Dirty water rises through a rectangular neck into a lift-out filter basket, and none of it may slip past between the two. At its upper end, the datum, the neck measures 28.2 × 154.2 mm outside and 23.4 × 149.4 mm inside, with rounded corners. The basket comes down from above; its flat underside stops 4.1 mm over the neck's end, in a pocket 36 × 162 mm wide there. The seal must stay on the neck whenever the basket is out, must not narrow the passage, and must yield to light pressure, since only the suction and the shut lid keep the basket down on its seat. Pool water; 20,000 a year, fitted by hand without glue.

The seal has to cling to one part and yield to the other, which a single soft TPE moulding can do. Its collar reaches 6 mm down the neck and is moulded about 0.9 mm too small on every side. That stretches it by some 1.6% round the neck, so it stays when the basket is lifted.

A 1.5 mm ledge rests on the neck's end and sets the height. Its opening is the neck's own 23.4 × 149.4 mm, so the passage keeps its width. From the ledge a lip about 0.8 mm thick flares outward and ends 4.5 mm above the neck, 0.4 mm more than the gap. The thin lip bends by that amount under the basket instead of holding it up. Even stretched, it stays inside the pocket.

The part in FreeCAD (millimetres):

```python
"""Inlet seal. z points up, and the neck's upper end, the datum, lies at z = 77.7."""

import math

import FreeCAD as App
import Part
from FreeCAD import Vector

TUB_WALL = 3
THROAT = (24, 150)
NECK_TOP = 77.7
NECK_WALL = 0.8 * TUB_WALL
NECK_LIP = 0.4
COLLAR_T, COLLAR_GRIP = 1.7, 0.8  # the seal is drawn as moulded, that far inside the neck all round, to which the tapers of bore and neck add 0.1; stretched on, it stays there when the basket is out
COLLAR_BORE = NECK_WALL - 0.3 - COLLAR_GRIP
BASKET_WALL = 2.2
CHIMNEY_TOP = 84


def outline(w, l, r, grow=0.0, z=0.0):
    """A rectangle with corners of radius r, moved outward by grow."""
    x, y = w / 2 - r, l / 2 - r
    arcs = []
    for cx, cy, start in [(x, y, 0), (-x, y, 90), (-x, -y, 180), (x, -y, 270)]:
        angles = [math.radians(start + turn) for turn in (0, 45, 90)]
        arcs.append(Part.Arc(*[Vector(cx + (r + grow) * math.cos(a), cy + (r + grow) * math.sin(a), z) for a in angles]))
    edges = []
    for k, arc in enumerate(arcs):
        edges.append(arc.toShape())
        edges.append(Part.LineSegment(arc.EndPoint, arcs[(k + 1) % 4].StartPoint).toShape())
    return Part.Wire(edges)


def round_throat(*rings):
    """A loft through outlines that stand so far outside the inlet's throat, each at its height."""
    w, l = THROAT
    return Part.makeLoft([outline(w, l, 5, grow, z) for grow, z in rings], True, True)


def make_inlet_seal():
    """A collar stretched over the inlet's neck; its lip bears under the basket's chimney, so that no dirty water passes by the mesh."""
    grip, pad, lip = COLLAR_BORE, NECK_TOP + 1.5, CHIMNEY_TOP - BASKET_WALL + NECK_LIP
    seal = round_throat((grip + COLLAR_T, NECK_TOP - 6), (grip + COLLAR_T + 0.1, pad - 0.2), (grip + 3.4, lip))
    return seal.cut([
        round_throat((grip, NECK_TOP - 6), (grip - 0.1, NECK_TOP)),
        round_throat((-0.3, NECK_TOP), (-0.3, pad)),
        round_throat((grip + COLLAR_T - 0.7, pad), (grip + 2.6, lip)),
    ])


result = make_inlet_seal()
Part.show(result)
```
